- Closes the back of a rail carriage's body. A technician takes it off to reach the controller.
- Datum: the middle of the body's length, and the underside of the chassis floor.
- Chassis: a flat wall turning into the floor at an outside radius of 13 mm. The wall has a 262 x 124 mm opening centred at height 89.5.
- M4 nuts in the wall at x = 0 and ±120, heights 19.5 and 160.5.
- M4 nuts behind the wall at x = ±139, heights 61.5 and 117.5. These screws also hold the end covers.
- Neighbours: end trims at x = ±150.3; a hood's edge at height 166.8; underneath, a sensor housing 40.5 mm in from the wall's face.
- It may be leaned on with 150 N. Humid air with drips.
- 60 a year.

This is a cover that comes off often, so it should be light, yet stiff enough to lean on. I make it from one piece of 1.5 mm 5052-H32, laser-cut, with its lower edge rolled under, then powder coated. Across the chassis opening, 1 mm sheet would bend 3.4 times as far under the same hand.

The panel is 300 mm long, which leaves 0.3 mm at each end trim, and it stops 0.6 mm below the hood.

The lower bend has a 12 mm inside radius, against the chassis's 13 mm. The panel therefore seats on the flat wall and floor and doesn't ride on the corner. The return runs under the floor and stops 1 mm short of the sensor housing, so it hides the floor beside that housing.

Ten plain 4.5 mm holes match the M4 nuts with 0.25 mm of play all round. There are no vents in this panel.

The part in CadQuery (millimetres):

```python
"""Rear panel. Its outside faces -Y, and the underside of the chassis floor lies at z = 155.5."""

import cadquery as cq

SKIN, GAP = 1.5, 0.3
HALF_L, HALF_W = 150, 125
SEAM_Z, UNDER_Z = 322, 154
PANEL_R, PANEL_RETURN = 12, 84
EDGE_SCREW_X = 139
ROW_SCREWS = [(x, z) for z in (316, 175) for x in (-120, 0, 120)]
TAB_SCREW_Z = (273, 217)
TAB_SCREWS = [(s * EDGE_SCREW_X, z) for s in (-1, 1) for z in TAB_SCREW_Z]
CLEAR = {3: 3.4, 4: 4.5, 5: 5.5, 6: 6.6, 8: 8.2}

TOP_Z = SEAM_Z - GAP
BEND_Y, BEND_Z = SKIN + PANEL_R - HALF_W, UNDER_Z + SKIN + PANEL_R

panel = (
    cq.Workplane("YZ")
    .moveTo(-HALF_W, TOP_Z)
    .lineTo(-HALF_W, BEND_Z)
    .tangentArcPoint((BEND_Y, UNDER_Z), relative=False)
    .lineTo(-PANEL_RETURN, UNDER_Z)
    .lineTo(-PANEL_RETURN, UNDER_Z + SKIN)
    .lineTo(BEND_Y, UNDER_Z + SKIN)
    .tangentArcPoint((SKIN - HALF_W, BEND_Z), relative=False)
    .lineTo(SKIN - HALF_W, TOP_Z)
    .close()
    .extrude(HALF_L, both=True)
)

screw_holes = (
    cq.Workplane("XZ")
    .workplane(offset=HALF_W)
    .pushPoints(ROW_SCREWS + TAB_SCREWS)
    .circle(CLEAR[4] / 2)
    .extrude(-SKIN)
)

result = panel.cut(screw_holes)
```
